- Stiff core of a rudder that steers a small drone in air and under water; thin film will cover both faces.
- Datum: the hinge line, and heights from the boom axis.
- Three hinges at heights -55, 44 and 130 mm. Each has two M2 screws 8.5 mm aft of the line, 4.5 mm above and below its middle.
- Control horn: two M2 screws 14 mm aft, at heights 70.4 and 78.4 mm.
- The fixed fin ahead of it ends at a height of 148 mm; the space above is free.
- Turns 30° each way. The servo can put up to 1.6 N m on the hinge at stall, so the water's moment should be kept low.
- At least 350 cm² of area.
- Salt water; two a year.

A flat skeleton can be cut by laser straight from 1.6 mm sheet, with no mould for two pieces. I choose 7075-T6 for its strength at this thickness, and paint it against the salt.

The outline gives about 362 cm². Its top reaches forward over the fin, to about 44 mm ahead of the hinge, with a 3 mm gap. Water on that part pushes against the rest, but hardly relieves the servo: it is 16 cm² at a mean lever of 17 mm, against 346 cm² at 63 mm, so under even pressure it takes off only about 1% of the moment. So I keep the moment low by the plate's depth instead: the aft edge stands at most 157 mm behind the hinge. An edge 15 mm further aft would give 406 cm², well over the need, but a quarter more moment. The designer of the two films is asked to draw their aft edge 15 mm further forward, to match this outline.

Triangular bays lighten the lower part and the middle. Their members are 7 mm wide, and triangles keep the outline from racking. The front strip is 14 mm wide at the two lower hinges, so the screw holes have about 6 mm of metal on each side. From height 62 to 155 it widens to 26 mm, because the horn brings the servo's load in there. Corners have 3 mm radii.

CAD program (CadQuery, mm):

```python
"""Rudder frame."""

import cadquery as cq

CLEAR = {2: 2.2, 3: 3.4, 4: 4.5}
ARM_PLANE = 15.6
HORN_SCREW = (12, 4)
TAIL_HORN_AT = 2
LEAF_HOLE = (8.5, 4.5)
PLATE = 1.6
MEMBER = 7
PLATE_GAP = 1.2
CORNER_R = 3
RUDDER_HINGES = (-55, 44, 130)
RUDDER_SERVO = 90
FIN_TIP, KEEL_TIP, BALANCE_GAP = 148, -85, 3


def rounded(corners, radius, inset=0):
    """A polygon with round corners, drawn in from its sides by inset."""
    shape = cq.Workplane("XY").polyline(corners).close()
    if inset:
        shape = shape.offset2D(-inset, "intersection")
    return shape.extrude(PLATE / 2, both=True).edges("|Z").fillet(radius)


def leaf_holes(way, spans):
    return [(way * LEAF_HOLE[0], span + side * LEAF_HOLE[1]) for span in spans for side in (-1, 1)]


def horn_holes(servo):
    return [(TAIL_HORN_AT + HORN_SCREW[0], servo - ARM_PLANE + side * HORN_SCREW[1]) for side in (-1, 1)]


def truss(front, rear):
    """Triangular bays between two rows of nodes."""
    nodes = [p for pair in zip(front, rear) for p in pair]
    return [nodes[k:k + 3] for k in range(len(nodes) - 2)]


# outline, bays on the middle lines of their members, and screw holes as (aft, span)
outline = [(PLATE_GAP, KEEL_TIP), (150, KEEL_TIP), (157, -66), (79, 205), (-15, 205),
           (-46, FIN_TIP + BALANCE_GAP), (PLATE_GAP, FIN_TIP + BALANCE_GAP)]  # a deeper plate would load the servo more
bays = [*truss([(12, -82), (12, -10), (12, 62)], [(151, -82), (138, -10), (117, 62)]),
        *truss([(24, 62), (24, 155)], [(117, 62), (90, 155)]),
        [(-39, 155), (90, 155), (76, 202), (-12, 202)]]
holes = [*leaf_holes(1, RUDDER_HINGES), *horn_holes(RUDDER_SERVO)]

plate = (
    rounded(outline, CORNER_R)
    .faces(">Z").workplane(origin=(0, 0, 0))
    .pushPoints(holes)
    .hole(CLEAR[2])
)
for bay in bays:
    plate = plate.cut(rounded(bay, CORNER_R, MEMBER / 2))

result = plate
```
